This arm carries a reading light out from a wall lamp's upper post and swings about an upright axis; 2,000 a year. Heights count up from the post's centre. It turns on a fixed 7.95 mm spigot that ends at 33.9 and is relieved below 8.4, and it stands on a washer at 1.9, inside a 10 mm recess. A friction ring at 24 to 31 needs an 8.0 mm bore. A fixed key, 3.2 high and centred at 6.2, points in from the wall side as far as 4.05 mm from the axis. Its nose is 3 mm wide, with flanks that close at 30° each toward a point 2 mm short of the axis; it must allow 96° of swing each way. The swivel starts 535 mm out, some 100 mm up, and has a 3/8-32 UNEF thread 8.5 deep. It weighs, with the shade, 3.5 N, centred 635 mm out. Another 10 N may hang at the swivel, and sag should be hidden. A 5.1 x 3.1 mm cord runs inside.

One bent tube does it: S355, 9.525 x 1.5, threaded, draw-bent, reamed, slotted and powder coated. The outside suits the 3/8-32 thread directly, and the 1.5 wall leaves 1.0 under the thread's root. The 6.5 bore passes the cord.

The leg is reamed to 8.0 for 35 mm, which covers the spigot. The bend, of radius 28, starts well above that. With 10 N added the moment is about 8 N m: 8,000 / 42.6 = 188 MPa in the reamed leg and 121 in the plain tube.

The run climbs 1.5°, which lifts the swivel 14 mm against sag.

The slot is 3.5 high, 0.15 clear above and below the key, and leaves a 134° strip on the side away from the wall. Its ends are cut to lie flat on the key's bevels at 96°, so that a push pulls the strip inward against the spigot and does not spread it.

The part in CadQuery (millimetres):

```python
"""Upper arm."""

from math import cos, radians, sin, tan
import cadquery as cq

TUBE_D, BEND_R, RISE = 9.525, 28, 92
TUBE_WALL = 1.5  # leaves 1 under the root of the end's thread
UPPER_RUN = 535
UPPER_CLIMB = 1.5  # the long arm is bent open against its sag
ARM_THREAD = 7.5
ARM_BORE = 8
SPIGOT_L = 32
SHOULDER = 1.4
THRUST_T = 0.5
STOP_Z = 6.2
STOP_FLANK, STOP_APEX = 30, 2  # its bevelled flanks aim at a point this far from the pivot, and hold the slot's end in
SWING, SLOT_W = 96, 3.5  # the slot outruns the wall, which stops the shade at 87 degrees, and by 94 at any aim
ARM_END = SHOULDER + THRUST_T
SLOT_ANGLE = 180 - SWING - STOP_FLANK
SLOT_X = -STOP_APEX * sin(radians(STOP_FLANK)) / sin(radians(SLOT_ANGLE))  # where the planes of the slot's ends cross: both lie flat on the key
SLOT_Z = STOP_Z - SLOT_W / 2
REAM_L = SPIGOT_L + 3
ARM_PILOT, ARM_PILOT_L = ARM_BORE - 0.2, REAM_L + 1  # the leg is drilled out for the reamer


def drilled(d, depth):
    """The room of a hole with the drill's point, up from z = 0."""
    return (
        cq.Workplane("XZ")
        .polyline([(0, 0), (d / 2, 0), (d / 2, depth), (0, depth + d / 2 / tan(radians(59)))])
        .close()
        .revolve(360, (0, 0), (0, 1))
    )


def on_run(climb, s):
    """A place on an arm's run, s from the corner: x and z."""
    return s * cos(radians(climb)), RISE + s * sin(radians(climb))


def on_slot_end(s):
    """A place in the plane of the slot's +y end, s from where it crosses the other."""
    return SLOT_X + s * cos(radians(SLOT_ANGLE)), s * sin(radians(SLOT_ANGLE))


run = UPPER_RUN
climb = UPPER_CLIMB

bend = BEND_R * tan(radians(90 - climb) / 2)  # from the corner to the ends of the bend
path = (
    cq.Workplane("XZ")
    .moveTo(0, ARM_END)
    .lineTo(0, RISE - bend)
    .tangentArcPoint(on_run(climb, bend), relative=False)
    .lineTo(*on_run(climb, run + ARM_THREAD))
)
arm = (
    cq.Workplane("XY", origin=(0, 0, ARM_END))
    .circle(TUBE_D / 2)
    .circle(TUBE_D / 2 - TUBE_WALL)
    .sweep(path)
)

arm = arm.cut(drilled(ARM_PILOT, ARM_PILOT_L).translate((0, 0, ARM_END)))
arm = arm.cut(cq.Workplane("XY", origin=(0, 0, ARM_END)).circle(ARM_BORE / 2).extrude(REAM_L))

x, y = on_slot_end(TUBE_D)
slot = (
    cq.Workplane("XY", origin=(0, 0, SLOT_Z))
    .polyline([(SLOT_X, 0), (x, y), (-TUBE_D, y), (-TUBE_D, -y), (x, -y)])
    .close()
    .extrude(SLOT_W)
)

result = arm.cut(slot)
```
